This is the rear housing of an angled plug: grip, wiring space and downward cable exit. x runs back from the plug's mouth, z up from the pin axis.

- Front: 71 mm collar ending at x 50.5; O-ring, 3 mm cord on a 61.8 spigot, x 52.7 to 56.7.
- Turning ring: two 7 mm bosses at y ±29.5, z 1.5, tops at x 64.5, for M3 × 8 screws from behind; on top a fork with a 1.6 slot, radius 29.9 to 32.9.
- Contact carrier: fixed to the front, 49.2 across, ending at x 71; the hood turns round it, 60° each way.
- Cable sleeve: 26.4 waist, 2.5 long, 30.6 flange, fitted from inside.
- Cable clamp: bar 36.8 wide, 7.6 high, 25 long, its rear at x 101, z -32; it slides 13 forward. A welded cap may close the back there.

The socket's lid hooks behind the top. Stay within x 125, 80 wide, 115 high. Loads: 150 N pull by hand, 100 N on the cable. Outdoors; 50,000 a year; no lifters or slanted slides.

Hands pull here and cables tug, outdoors, so the hood is tough PA6, injection moulded with a split cavity and straight cores.

The barrel's wall is about 2 mm, the back 2.5 mm. Its 66.6 mm bore squeezes the O-ring by a fifth, after a 2.4 mm lead-in. Finger hollows each side narrow the grip to 42 mm at 10 mm above the axis, and further toward the crest. A crest on top, reaching 42.7 mm above the axis, catches the lid's hook.

Where the neck meets the barrel, cores from mouth and neck alone would leave a thick, slow-cooling lump. A throat cored from behind removes most of it, houses the clamp and leaves a window for the cap. The throat's side walls still swell to about 5.5 mm midway, and the barrel's rear corners behind the finger hollows, where the core must draw, to about 5 mm. These places, not the 2 mm wall, set the cooling time, and they may show sink marks. Two ledges in the throat carry the bar, so the cable's pull ends in the hood. A 2.5 mm deck across the neck holds the sleeve and stiffens the rim.

Pads with 4 mm sockets swallow the ring's bosses and shut the screw holes. A 1.2 mm rib runs in the fork.

CAD program (build123d, mm):

```python
"""Hood."""

from functools import cache
from math import cos, radians, sin, sqrt, tan
from build123d import *

DRAFT, PLAY, ROOT = 0.6, 0.2, 0.5  # draft, running play and root radius of the mouldings
UP = (Align.CENTER, Align.CENTER, Align.MIN)
COLLAR_R, COLLAR_X = 35.5, 50.5
SPIGOT_X = 56.5
LAND_R = 33.1
SMALL_HOLE = 3.2
FLANGE_X = SPIGOT_X + PLAY
FLANGE_T = 1.6
SMALL_BOSS_R = 3.5
RIM_X, TAPER, ROUND = COLLAR_X + PLAY, 1.4, 1.5
CREST_Z, CREST_R, CREST_X, CREST_SLOPE = 11.5, 31.2, 97, 34
HOLLOW = [(88.5, 31, -25), (87.5, 21, 10), (86.5, 18, 45)]  # deepest line of a finger hollow
HOLLOW_A, HOLLOW_B = 22.5, 16  # half axes of its section
END_X = 114.5  # foot of the leaning back
BACK = [(-60, END_X, 14), (45, 100.5, 3)]  # height, x, bulge
NECK_R, NECK_X, NECK_Z, NECK_TILT = 21.5, 91, -54.4, 10
BLEND_X, BLEND_FORE, BLEND_AFT = 87, 35.5, 26  # oblong where the neck meets the barrel
BLEND_ANGLE, BLEND_FULL = 55, 6  # its reach round the barrel, and its squareness
KNEE, KNEE_DROP = 20, 1.5  # height at which the neck flares
NECK = Pos(NECK_X, 0, NECK_Z) * Rot(0, -NECK_TILT, 0)
GATE_LAND = 0.4  # small flat for the gate under the neck's lowest point
AXIS_Z = NECK_R * sin(radians(NECK_TILT)) - NECK_Z - GATE_LAND
WALL, CHEEK_T, MOUTH_R, NECK_BORE_R = 2.5, 2, LAND_R + PLAY, 19.3
LEAD_R, LEAD_X = 34.3, 53.1  # lead-in over the O-ring
HOOD_SCREW_Y, HOOD_SCREW_Z = 29.5, 1.5  # wells in the hollows' front walls; above the axis, so the hood fits one way only
WELL_R, WELL_L = 3, 11
PAD_X, PAD_T, PAD_R, SOCKET_L = 64.5, 2.5, 4.6, 4
GUIDE_X, GUIDE_Z, GUIDE_T = FLANGE_X + FLANGE_T + 1, 29.5, 1.2  # rib under the crown of the bore
RECESS_X, RECESS_W = 91, 33  # behind the crest
DECK_Z, DECK_R, ENTRY_R = -48, 18.8, 12.8  # a deck across the neck carries the sleeve and stiffens the rim
THROAT = [(DECK_Z + WALL, 68.5, 80, 17), (-38, 62.5, 73, 17.5), (-33, 60, 69, 19), (-24, 60, 67, 21.5)]  # height, nose, shoulder, half width
LEDGE_Y, LEDGE_T = 13.8, 2  # the clamp bar slides on two ledges, which take the cable's pull
CAP_X, CAP_TILT = 104, 7  # its seat, which leans the opposite way to the back
CLAMP_X = 101
CLAMP_Z = -32
BAR_W = 7.6


def lean(height):
    return height * tan(radians(DRAFT))


def barrel_r(x):
    return COLLAR_R - (x - RIM_X) * tan(radians(TAPER))


def hood_screw_places(x):
    return Locations([Plane.YZ.offset(x) * Pos(y, HOOD_SCREW_Z) for y in (HOOD_SCREW_Y, -HOOD_SCREW_Y)])


def finger_hollows():
    with BuildPart() as hollows:
        for x, y, z in HOLLOW:
            with BuildSketch(Plane.XY.offset(z)), Locations((x, y + HOLLOW_B)):
                Ellipse(HOLLOW_A, HOLLOW_B)
        loft()
        mirror(about=Plane.XZ)
    return hollows.part


def cheeks():
    """The hollows as seen from inside. Behind the waist they run straight on, so that the core draws."""
    a, b, run = HOLLOW_A + WALL, HOLLOW_B + CHEEK_T, 30
    with BuildPart() as part:
        for x, y, z in HOLLOW:
            with BuildSketch(Plane((x, y + HOLLOW_B, z))):
                with BuildLine():
                    Bezier((-a, 0), (-a, -0.55 * b), (-0.55 * a, lean(a) - b), (0, -b))
                    Polyline((0, -b), (run, -b - lean(run)), (run, 0), (-a, 0))
                make_face()
        loft()
        mirror(about=Plane.XZ)
    return part.part


def behind_back(wall=0):
    """All that lies behind the hood's leaning, bulged back."""
    w = COLLAR_R + 0.5
    with BuildPart() as behind:
        for z, x, bulge in BACK:
            with BuildSketch(Plane((x - wall, 0, z))):
                with BuildLine():
                    ThreePointArc((-bulge, w), (0, 0), (-bulge, -w))
                    Polyline((-bulge, -w), (30, -w), (30, w), (-bulge, w))
                make_face()
        loft()
    return behind.part


def neck_blend():
    """The round neck, flaring up into a rounded oblong on the barrel's underside."""
    rails = []
    for angle in range(0, 360, 10):
        c, s = cos(radians(angle)), sin(radians(angle))
        k = (abs(c) ** BLEND_FULL + abs(s) ** BLEND_FULL) ** (-1 / BLEND_FULL)
        x = BLEND_X + (BLEND_AFT if c > 0 else BLEND_FORE) * k * c
        r = barrel_r(x) - 0.1
        y = r * sin(radians(BLEND_ANGLE)) * k * s
        end, knee = ((NECK * Pos(NECK_R * c, NECK_R * s, h)).position for h in (0, KNEE - KNEE_DROP * c))
        rails.append(Edge.make_bezier(end, knee, (x, y, -sqrt(r * r - y * y))))
    rings = [Wire([Edge.make_spline([rail @ (i / 6) for rail in rails], periodic=True, parameters=range(len(rails) + 1))]) for i in range(7)]
    lid = Shell.make_loft([rings[-1], Vertex(BLEND_X, 0, 0)], ruled=True)
    return Solid(Shell([Face(rings[0]), *Shell.make_loft(rings).faces(), *lid.faces()]))


@cache
def hood_outside():
    flare = 20
    with BuildPart() as hood:
        with BuildSketch(Plane.XZ):
            Polygon((RIM_X, 0), (RIM_X, -COLLAR_R), (END_X, -barrel_r(END_X)), (END_X, 0), align=None)
        revolve(axis=Axis.X)
        # grip crest, behind which the lid of the socket hooks
        with BuildSketch(Plane.XZ) as crest:
            Polygon((CREST_X - flare, CREST_Z), (CREST_X - flare, CREST_Z - CREST_R + flare * tan(radians(CREST_SLOPE))),
                    (CREST_X, CREST_Z - CREST_R), (END_X, CREST_Z - CREST_R), (END_X, CREST_Z), align=None)
            fillet(crest.vertices().sort_by(Axis.X)[2], 3)
        revolve(axis=Axis((0, 0, CREST_Z), (1, 0, 0)))
        fillet(hood.edges().sort_by_distance((CREST_X - 12, 0, COLLAR_R))[0], 6)
        add(neck_blend())
        add(behind_back(), mode=Mode.SUBTRACT)
        add(finger_hollows(), mode=Mode.SUBTRACT)
        x, y, z = HOLLOW[1]
        cut_faces = [hood.faces().sort_by_distance(p)[0] for p in ((x, y, z), (x, -y, z), (END_X, 0, 0))]
        fillet(Compound(cut_faces).edges(), ROUND)
        fillet(hood.faces().sort_by(Axis.Z)[0].edges(), 0.8)
        split(bisect_by=Plane.XY.offset(-AXIS_Z))
    return hood.part


@cache
def hood_room():
    """The wiring space, open to the front, less all that stands in it."""
    with BuildPart() as room:
        with BuildSketch(Plane.XZ):
            Polygon((RIM_X, 0), (RIM_X, -LEAD_R), (LEAD_X, -MOUTH_R), *[(x, CHEEK_T - barrel_r(x)) for x in (PAD_X + PAD_T, END_X)], (END_X, 0), align=None)
        revolve(axis=Axis.X)
        add(behind_back(WALL), mode=Mode.SUBTRACT)
        add(cheeks(), mode=Mode.SUBTRACT)
        fillet(room.faces().sort_by_distance((END_X, 0, 0))[0].edges(), 2 * ROOT)
        # screw pads: the ring's blind bosses, drawn into their sockets, shut the screw holes and lengthen the creepage path
        with hood_screw_places(PAD_X - SOCKET_L):
            Cone(PAD_R, PAD_R + lean(2 * WELL_L), 2 * WELL_L, align=UP, mode=Mode.SUBTRACT)
            Cone(SMALL_BOSS_R + PLAY / 2, SMALL_BOSS_R + PLAY / 2 - lean(SOCKET_L), SOCKET_L, align=UP)
        # guide rib, with a round nose
        with BuildSketch(Pos(GUIDE_X, 0, GUIDE_Z) * Rot(0, DRAFT, 0)) as rib:
            length, half = END_X - GUIDE_X, GUIDE_T / 2
            Polygon((0, -half), (length, -half - lean(length)), (length, half + lean(length)), (0, half), align=None)
            fillet(rib.vertices().group_by(Axis.X)[0], half - 0.1)
        extrude(amount=COLLAR_R - GUIDE_Z, mode=Mode.SUBTRACT)
    return room.part


def deck():
    """The middle of the deck's underside; it slopes with the draft of the throat."""
    return Pos(NECK_X, 0, DECK_Z) * Rot(0, DRAFT, 0)


def neck_room():
    """The neck's bore up to the deck, and the deck's hole for the sleeve."""
    with BuildPart() as room:
        with BuildSketch(NECK):
            Circle(NECK_BORE_R)
        with BuildSketch(deck()):
            Circle(DECK_R)
        loft()
        with Locations(deck()):
            Cylinder(ENTRY_R, WALL, align=UP)
    return room.part


@cache
def throat_room(stock=0):
    """Cores the blend out above the deck and houses the clamp. Its rear end is the cap's window and seat."""
    with BuildPart() as room:
        for (z, nose, shoulder, w), out in zip(THROAT, (-1, 0, 0, 1)):
            seat = CAP_X + (z - CLAMP_Z) * tan(radians(CAP_TILT))
            side = [(shoulder, w + stock - lean(seat - shoulder)), (seat, w + stock), (seat, COLLAR_R), (END_X, COLLAR_R)]
            with BuildSketch(Pos(NECK_X, 0, z + out * stock) * Rot(0, -out * DRAFT, 0) * Pos(-NECK_X, 0, 0)):
                with BuildLine():
                    walls = Polyline(*side, *[(x, -y) for x, y in reversed(side)])
                    ThreePointArc(walls @ 1, (nose, 0), walls @ 0)
                make_face()
        loft(ruled=True)
        # ledges
        with BuildSketch(Plane.YZ.offset(RIM_X)), Locations((0, CLAMP_Z - BAR_W / 2 - PLAY - LEDGE_T / 2)):
            with GridLocations(LEDGE_Y + COLLAR_R, 0, 2, 1):
                Rectangle(COLLAR_R - LEDGE_Y, LEDGE_T + 2 * lean(NECK_X - RIM_X))
        extrude(amount=CLAMP_X - PLAY - RIM_X, taper=DRAFT, mode=Mode.SUBTRACT)
    return room.part


def screw_well(pad):
    """A screw's hole through a pad, and the well for its head, along z."""
    with BuildPart() as well:
        Cylinder(SMALL_HOLE / 2, pad, align=UP)
        with Locations((0, 0, pad)):
            Cone(WELL_R, WELL_R + lean(WELL_L), WELL_L, align=UP)
    return well.part


def screw_wells():
    with BuildPart() as wells, hood_screw_places(PAD_X):
        add(screw_well(PAD_T))
    return wells.part


def crest_recess():
    """Cores the crest out from behind."""
    r, slope = CREST_R - WALL, tan(radians(CREST_SLOPE))
    with BuildPart() as pocket:
        with BuildSketch(Plane.XZ), Locations((0, CREST_Z)):
            Polygon((RECESS_X, 0), (RECESS_X, (CREST_X + 1 - RECESS_X) * slope - r), (CREST_X + 1, -r), (END_X, -r - 1), (END_X, 0), align=None)
        revolve(axis=Axis((0, 0, CREST_Z), (1, 0, 0)))
        with BuildSketch(Plane.YZ.offset(RECESS_X)):
            with Locations((0, COLLAR_R)):
                Rectangle(RECESS_W, COLLAR_R)
        extrude(amount=END_X - RECESS_X, taper=-TAPER, mode=Mode.INTERSECT)
        with Locations(Plane.YZ.offset(RIM_X)):
            Cone(COLLAR_R, barrel_r(END_X), END_X - RIM_X, align=UP, mode=Mode.SUBTRACT)
    return pocket.part


with BuildPart() as hood:
    add(hood_outside())
    for room in (hood_room(), neck_room(), throat_room(), screw_wells(), crest_recess()):
        add(room, mode=Mode.SUBTRACT)

result = hood.part
```
